In a prosthetic forearm, this piece ties the removable half of a quick-disconnect wrist to the plastic forearm. Depths in mm are from the forearm's end face.
- Forearm: bore 44.2, with a step down to 40 at depth 23. The piece stays in for good, with no fastener visible outside.
- Wrist insert: 41.5 across, from depth 0 to 18, must slide in and out by hand.
- The insert is held by three M3 x 8 countersunk screws on a 29 mm circle at 90°, 210° and 330°. Its floor, in which the heads are sunk, is 3.2 thick.
- A 2 mm dowel on the same circle at 270° keeps the insert from turning.
- An electrical plug 22 across hangs below the insert, on the axis.
- Axial push 500 N, pull 153 N.
- 200 a year.

Everything here is concentric except four holes, so it is turned from 6061-T6, then drilled in a jig and anodised.

The outside is 44 mm, so that it can be glued into the forearm's bore. The inside is 41.6 mm, which gives the insert 0.1 mm of play. That leaves a 1.2 mm wall. Two grooves, 2 mm wide and only 0.4 mm deep, key the adhesive and still leave 0.8 mm of metal.

At depth 18 a lip closes the bore to 23 mm. The insert rests on it and the 22 mm plug passes through. The lip is 5 mm thick because an M3 x 8 screw reaches 4.8 mm past the insert's floor. The dowel's hole is 1.98 mm for a press fit.

A push goes through the lip to the forearm's step. A pull of 153 N loads about 2,600 mm² of bond, or 0.06 MPa. A 0.4 mm chamfer at the mouth leads the insert in.

The part in build123d (millimetres):

```python
"""Lamination ring. z points out of the forearm toward the hand; the forearm's end face, depth 0, lies at z = -1.2."""

import math
from build123d import *

PIN = 2
TIGHT = 0.02
INSERT_D = 41.5
INSERT_L = 18
RING_D = 44
RING_TOP = -1.2
RING_BORE, RING_LIP, RING_GROOVES, RING_GROOVE = INSERT_D + 0.1, (23, 5), (-6.2, -13.2), (0.4, 2)
INSERT_PCD = 29
INSERT_SCREWS = (90, 210, 330)
INSERT_KEY = 270
CUT = Mode.SUBTRACT


def polar(r, angle):
    return r * math.cos(math.radians(angle)), r * math.sin(math.radians(angle))


def bore(at, along, d, depth, tip=False, sink=0):
    """Drills the part being built: flat or with the drill's point, plain or countersunk to a diameter."""
    plane = Plane(origin=at, z_dir=along)
    add(Solid.make_cylinder(d / 2, depth, plane), mode=CUT)
    if tip:
        add(Solid.make_cone(d / 2, 0, 0.3 * d, plane.offset(depth)), mode=CUT)
    if sink:
        add(Solid.make_cone(sink / 2, 0, sink / 2, plane), mode=CUT)


def outline(*corners):
    """A face through corners (x, y) or (x, y, radius)."""
    if sum(a[0] * b[1] - a[1] * b[0] for a, b in zip(corners, corners[1:] + corners[:1])) < 0:
        corners = corners[::-1]
    face = Face(Wire.make_polygon([c[:2] for c in corners]))
    for c in corners:
        if len(c) > 2:
            face = face.fillet_2d(c[2], [face.vertices().sort_by_distance((*c[:2], 0))[0]])
    return face


def turned(*corners):
    """A plain round part from its half section (r, z)."""
    with BuildPart() as part:
        with BuildSketch(Plane.XZ):
            add(outline(*corners))
        revolve(axis=Axis.Z)
    return part.part


def ring_profile():
    """The lamination ring's outside from the wrist down, with two grooves for the bond."""
    r, foot, (deep, wide) = RING_D / 2, RING_TOP - INSERT_L - RING_LIP[1], RING_GROOVE
    grooves = [p for z in RING_GROOVES for p in ((r, z), (r - deep, z), (r - deep, z - wide), (r, z - wide))]
    return [(r, RING_TOP), *grooves, (r, foot)]


r, seat, (hole, lip) = RING_BORE / 2, RING_TOP - INSERT_L, RING_LIP
with BuildPart() as sleeve:
    add(turned(*ring_profile(), (hole / 2, seat - lip), (hole / 2, seat), (r, seat), (r, RING_TOP - 0.4), (r + 0.4, RING_TOP)))
    for angle in INSERT_SCREWS:
        bore((*polar(INSERT_PCD / 2, angle), seat), (0, 0, -1), 3, lip)
    bore((*polar(INSERT_PCD / 2, INSERT_KEY), seat), (0, 0, -1), PIN - TIGHT, lip)

result = sleeve.part
```
